A driverless truck feels obstacles with a self-adhesive rubber safety edge, 28 mm deep and 36 high, round its bumper. The edge needs a smooth, firm backing. What we have is a 10 mm mild steel plate lying flat, and its rim is too low to bond to.

Heights count from the plate's underside, which is level with the rubber's. The plate's rim has straight sides 1,096 apart, corners of radius 198 and a front bowed to radius 2,468 over its middle 516 mm. Straight runs, 6° off square, join the bow to the corners. From the start of the sides to the middle of the front is 328 mm.

The rubber's lead, 4 mm thick with a small joint, comes through the backing 22 up and 60 off centre, on the left as one faces the bumper.

Against a wall the truck can push with 3.3 kN, spread over about 100 mm of edge. Over the rubber the bumper may be 1,170 wide. It runs indoors near the floor. 150 a year.

The backing follows the plate's rim, so a strip rolled to that outline and welded on does the job. I cut it by laser from 4 mm S235, with the lead's 10 mm hole in it while it is flat. With the rubber on, the bumper comes to 1,160 wide.

The strip is 30 high, from 3 to 33, behind rubber of 36. The 3 mm of bare rim below it leaves a corner for the weld, and the rubber covers both edges of the strip.

About 23 mm stands free above the plate. A push of 33 N per mm of length, spread over the strip's height, bends it there with 290 N·mm per mm, which is 110 MPa in 4 mm. In 3 mm it would be 194, close to yield, and a dent would spoil the bond.

Its long edges and the upright ones at its ends are chamfered by 0.3, because hands reach under it. The model leaves the 4 mm edges across the ends and the rim of the lead's hole sharp; these must be broken by 0.3 too before the strip is welded on.

The model, in build123d:

```python
"""Bumper hoop. z counts from the floor, and the plate's underside is at z = 58; x runs toward the bumper's front, and the sides start at x = 850."""

import math
from functools import cache
from build123d import *

EDGE_BREAK = 0.3  # on the cut edges of the outer plates, where a hand meets them
BODY_X1 = 950
BODY_Y = 410
CORNER_R, BOW_R, BOW_ANGLE = 130, 1400, 12
BUMPER_X0, BUMPER_X1, BUMPER_Y, BUMPER_R, BUMPER_BOW, BUMPER_ANGLE = 850, 1210, 580, 230, 2500, 6
EDGE_T = 28
EDGE_Z0 = 58
EDGE_Z1 = 94
HOOP_T = 4
EDGE_LEAD = (1150, -60, 80)
WAY = {"x": Vector(1, 0, 0), "y": Vector(0, 1, 0), "z": Vector(0, 0, 1)}
SKETCH_ON = {"x": Plane.YZ, "y": Plane.XZ, "z": Plane.XY}
CUT = Mode.SUBTRACT


def outline(corners):
    """A sketch face through corners (u, v), or (u, v, radius) where it is rounded."""
    points, runs = [Vector(*c[:2]) for c in corners], []
    for k, (corner, here) in enumerate(zip(corners, points)):
        if len(corner) < 3 or not corner[2]:
            runs.append([here])
            continue
        back, on = (points[k - 1] - here).normalized(), (points[(k + 1) % len(points)] - here).normalized()
        half = math.acos(back.dot(on)) / 2
        reach = corner[2] / math.tan(half)
        runs.append([here + back * reach, here + (back + on).normalized() * corner[2] * (1 / math.sin(half) - 1), here + on * reach])
    edges = []
    for before, run in zip(runs[-1:] + runs, runs):
        if (run[0] - before[-1]).length > 1e-6:
            edges.append(Edge.make_line(before[-1], run[0]))
        if len(run) == 3:
            edges.append(Edge.make_three_point_arc(*run))
    return Face(Wire(edges))


def pad(axis, start, end, *sketches, mode=Mode.ADD):
    """Extrudes sketches from start to end along an axis. They are drawn in (y, z), (x, z) or (x, y)."""
    faces = [Pos(WAY[axis] * start) * (SKETCH_ON[axis] * (s if isinstance(s, Face) else outline(s))) for s in sketches]
    extrude(faces, amount=end - start, dir=WAY[axis], mode=mode)


def boss(axis, start, end, d, centres=((0, 0),), mode=Mode.ADD):
    pad(axis, start, end, *[Pos(*c) * Face(Wire.make_circle(d / 2)) for c in centres], mode=mode)


def holes(axis, start, end, d, centres=((0, 0),)):
    boss(axis, start, end, d, centres, CUT)


def break_edges(plate, t, size, all_round=False):
    """Chamfers the outline and the openings of a plate of thickness t on both faces; all_round: its corners and laser-cut holes too. Size 0 leaves the plate as cut."""
    beside = {}
    for face in plate.faces():
        for edge in face.edges():
            beside.setdefault(edge, []).append(face.normal_at(edge @ 0.5))
    cut = lambda edge: all_round and 2 * edge.radius >= t if edge.is_closed else all_round or abs(edge.length - t) > 1e-3
    rim = [edge for edge, ways in beside.items() if cut(edge) and abs(ways[0].dot(ways[-1])) < 0.5]
    if size:
        chamfer(rim, size)


def bowed_plan(x0, inset=0, front=BODY_X1, half=BODY_Y, corner=CORNER_R, bow=BOW_R, angle=BOW_ANGLE):
    """Plan of the drive end from x0: straight sides, round corners and a bowed front."""
    a = math.radians(angle)
    peak = front - inset + (bow - inset) * (1 / math.cos(a) - 1)
    y = half - inset
    return [(x0, -y), (peak - y * math.tan(a), -y, corner - inset), (peak, 0, bow - inset), (peak - y * math.tan(a), y, corner - inset), (x0, y)]


def bumper_plan(inset):
    return bowed_plan(BUMPER_X0, inset, BUMPER_X1, BUMPER_Y, BUMPER_R, BUMPER_BOW, BUMPER_ANGLE)


@cache
def make_bumper_hoop(edge_break=EDGE_BREAK):
    with BuildPart() as hoop:
        pad("z", EDGE_Z0 + 3, EDGE_Z1 - 3, bumper_plan(EDGE_T))
        pad("z", EDGE_Z0, EDGE_Z1, bumper_plan(EDGE_T + HOOP_T), mode=CUT)
        holes("x", EDGE_LEAD[0], BUMPER_X1, 10, [EDGE_LEAD[1:]])
        break_edges(hoop, HOOP_T, edge_break)
    return hoop.part


result = make_bumper_hoop()
```
